Loop length on a circular knitting machine is set feed by feed. At each of the 96 feeds an operator turns a dial, which must raise or lower a sliding cam by 1 mm each way from its middle and show the setting.

Depths count from the cam box's outer face, along the dial's axis:
- The box has 13 mm of M10 x 1 thread in a hole 16 mm deep, then an 8 mm H7 bore to the cam.
- A rubber strip presses on the dial from 30 to 35 mm deep and brakes it.
- The cam's back lies 45 mm deep. It has a level groove, 4.04 mm high and 4.5 mm deep, centred on the axis at the middle setting.

The cam pushes up or down with at most 20 N. Outside, a 9 mm oil nozzle may stand 15.5 mm below the axis, and the next dial is 30 mm away. The place is oily and full of lint. We make 120 machines a year, so 11,520 dials.

A pin set 1 mm off centre turns rotation into the cam's travel: 85° either way gives 1 x sin 85° = 1 mm. The dial is one piece, turned from bar, with the pin milled on its end. At 11,520 a year I choose free-cutting 11SMnPb30, and blacken it.

The 4 mm pin stands 4.5 mm out of the stem and engages the groove by 3.5 mm. At 20 N it sees 20 x 2.75 / 6.3 = 9 MPa, so soft steel will do.

The M10 x 1 thread holds the dial in the box without a clip. Turning to either end moves it in or out by only 85 / 360 x 1 = 0.24 mm, and the head stands 0.5 mm off the box, so it doesn't bind in that range. But the threads of dial and box start at any angle, so the fitter must choose the turn at which the head stands 0.3 to 1.3 mm off the box with the middle tick up. At the widest the pin still engages by 2.5 mm, and sees 20 x 3.3 / 6.3 = 10 MPa. The 7.96 mm stem passes through the thread into the bore, and gives the rubber strip a smooth surface.

The head is 21 mm across, which leaves 0.5 mm to the oil nozzle. It has a 5 mm hexagon socket and seven ticks, 30° apart; the first tick from the middle means 0.5 mm. The ticks turn with the dial, so without a fixed mark on the box the setting can't be read. I ask the cam box's designer for a line 1 mm wide and 0.3 mm deep, like the ticks, straight above the dial, from 12 to 18 mm off its axis. It starts 1.5 mm outside the head, and the tick that stands under it gives the setting.

The part in build123d (millimetres):

```python
"""Stitch dial. M10 x 1, with an off-centre pin that lifts or lowers the stitch cam; the box's face is z = 0."""

from collections import namedtuple
from math import cos, radians, sin, sqrt, tan
from build123d import *

SNUG = 0.04
CAM_BACK = 412
BOX_R = 467
BOX_FACE = BOX_R - 4
DIAL_STEM = 8
DIAL_PIN = (4, 4.5)
DIAL_THREAD = 11
DIAL_KEY = (5, 4)
DIAL_HEAD, DIAL_TICKS, DIAL_TICK = 5, range(-90, 91, 30), (7, 8.6, 1, 0.3)  # a tick: radii of the centres of its two round ends, width, depth
STITCH_THROW = 1
UP = (0, 0, 1)
DOWN = (0, 0, -1)
OUT = (1, 0, 0)
LEFT = (0, 1, 0)
CUT = Mode.SUBTRACT
STANDING = (Align.CENTER, Align.CENTER, Align.MIN)
Drilling = namedtuple("Drilling", "points direction d depth pitch counterbore fit", defaults=(None, None, False))


def polar(r, angle, aside=0):
    a = radians(angle)
    return r * cos(a) - aside * sin(a), r * sin(a) + aside * cos(a)


def way(place, direction):
    return tuple((place * Pos(*direction)).position - place.position)


def aim(point, direction):
    """A place whose z axis points that way; its x axis points up if z lies level."""
    return Plane(point, x_dir=UP if abs(direction[2]) < 1e-9 else None, z_dir=direction).location


def outline(corners, plane=Plane.XY):
    """A sketch through corners (u, v) or (u, v, radius)."""
    clockwise = sum((b[0] - a[0]) * (b[1] + a[1]) for a, b in zip(corners, corners[1:] + corners[:1])) > 0
    with BuildSketch(plane) as sketch:
        Polygon(*[c[:2] for c in corners[::-1 if clockwise else 1]], align=None)
        for u, v, radius in (c for c in corners if len(c) == 3):
            fillet(sketch.vertices().sort_by_distance((u, v, 0))[0], radius)
    return sketch.sketch


def prism(corners, axis, start, end, mode=Mode.ADD):
    """Extrudes corners (y, z) along X, (x, z) along Y or (x, y) along Z."""
    plane, direction = {"X": (Plane.YZ.offset(start), OUT), "Y": (Plane.XZ.offset(-start), LEFT), "Z": (Plane.XY.offset(start), UP)}[axis]
    extrude(outline(corners, plane), end - start, dir=direction, mode=mode)


def rectangle(u0, u1, v0, v1, radius=0):
    return [(u, v, radius) if radius else (u, v) for u, v in ((u0, v0), (u1, v0), (u1, v1), (u0, v1))]


def turned(corners, mode=Mode.ADD, at=Location(), arc=360):
    """Revolves corners (r, z) about the z axis of a place."""
    revolve(at * outline(corners, Plane.XZ), Axis(at.position, way(at, UP)), arc, mode=mode)


def steps(z, *stages, bore=0):
    """The profile of a stepped round piece that starts at z: (diameter, up to z) for each step."""
    corners = [(bore / 2, z)]
    for d, top in stages:
        corners += [(d / 2, z), (d / 2, top)]
        z = top
    return corners + [(bore / 2, z)]


def pins(points, direction, d, length, mode=Mode.ADD):
    with Locations(*[aim(p, direction) for p in points]):
        Cylinder(d / 2, length, align=STANDING, mode=mode)


def holes(points, direction, d, depth):
    pins(points, direction, d, depth, CUT)


def drill(table, pointed=False):
    for row in table:
        holes(row.points, row.direction, row.d, row.depth)
        if row.counterbore:
            holes(row.points, row.direction, *row.counterbore)
        for point in row.points if pointed else ():
            r = (row.d - (row.pitch or 0)) / 2
            turned([(0, row.depth), (r, row.depth), (0, row.depth + r * tan(radians(20)))], CUT, aim(point, row.direction))


def contour(z, *stages):
    """The outside or the bore of a stepped round piece that starts at z: (diameter, up to z) for each step."""
    return steps(z, *stages)[1:-1]


def thread_relief(d, pitch, shoulder=0):
    return rectangle(d / 2 - 0.75 * pitch, d / 2, shoulder - 2 * pitch, shoulder)


def shaft_section(outside):
    return [(0, outside[0][1]), *outside, (0, outside[-1][1])]


def hexagon(flats):
    return [polar(flats / sqrt(3), 60 * k) for k in range(6)]


def stitch_dial_contour():
    return contour(CAM_BACK + 7 - BOX_FACE, (DIAL_STEM - SNUG, -DIAL_THREAD), (10, 0.5), (21, 2)) + [(9.5, DIAL_HEAD)]


outside, (start, end, width, depth) = stitch_dial_contour(), DIAL_TICK
with BuildPart() as p:
    turned(shaft_section(outside))
    turned(thread_relief(10, 1, 0.5), CUT)
    pins([(0, STITCH_THROW, outside[0][1])], DOWN, *DIAL_PIN)
    drill([Drilling([(0, 0, DIAL_HEAD)], DOWN, DIAL_KEY[0] - 0.1, DIAL_KEY[1] + 1)], pointed=True)
    prism(hexagon(DIAL_KEY[0]), "Z", DIAL_HEAD - DIAL_KEY[1], DIAL_HEAD, CUT)
    with BuildSketch(Plane.XY.offset(DIAL_HEAD)):
        with Locations(*[Rot(0, 0, a) * Pos((start + end) / 2, 0) for a in DIAL_TICKS]):
            SlotCenterToCenter(end - start, width)
    extrude(amount=-depth, mode=CUT)

result = p.part
```
